- A clamp washer: it holds a splined plate on the output of a small servo.
- Datum: the servo's axis and the plate's front face.
- The plate is 2.3 mm thick. The output's tip, 4.8 mm across, stands 0.4 mm out of that face. The clamp must press on the plate and never on the tip.
- Screw: 2 mm, with a washer head 5 mm across and 1.5 mm high overall, tightened to about 60 N.
- Neighbours: a bar's top lies 4.0 mm below the axis, and another plate's edge crosses the axis 4.0 mm ahead of the face. The screw head must clear it.
- The disc turns with all of these. Indoor use.
- Yearly need: 1,000.

Height is tight: 4.0 mm less the 1.5 mm head leaves 2.5 mm. A disc of 2.3 mm acrylic keeps 0.2 mm free. Its diameter of 7.5 mm passes the bar by 0.25 mm.

A flat washer would land on the output's tip and leave the plate loose. The inner face therefore has a recess, 5 mm across and 0.6 mm deep, which clears the 0.4 mm tip by 0.2 mm. The ring outside it presses on the plate over 24.5 mm², or 2.4 MPa at 60 N. Under the head 1.7 mm of acrylic is left, with a 2.4 mm hole for the screw.

The disc and its hole are laser-cut. The recess is sunk with a flat-bottomed drill, because a laser can't hold a depth to a tenth.

CAD program (CadQuery, mm):

```python
"""Horn disc. z = 0 is its outer face, under the screw's head; the recessed face, at z = 2.3, lies on the plate's front face."""

import cadquery as cq

THIN = 2.3  # thickness of the disc, and of the plate that it holds
HORN_DISC_D = 7.5
HORN_RECESS_D = 5  # in the disc, over the spline's tip
HORN_TIP_GAP = 0.2  # at the recess's floor, so that the disc bears on the horn plate
HORN_SCREW_HOLE = 2.4
SPLINE_Z = (11.2, 13.9)  # heights on the servo: where the output's teeth end and the plate's rear face seats, and the output's tip
HORN_RECESS_DEPTH = SPLINE_Z[1] - SPLINE_Z[0] - THIN + HORN_TIP_GAP

disc = (
    cq.Workplane("XY")
    .circle(HORN_DISC_D / 2)
    .extrude(THIN)
    .faces(">Z")
    .workplane()
    .cboreHole(HORN_SCREW_HOLE, HORN_RECESS_D, HORN_RECESS_DEPTH)
)

result = disc
```
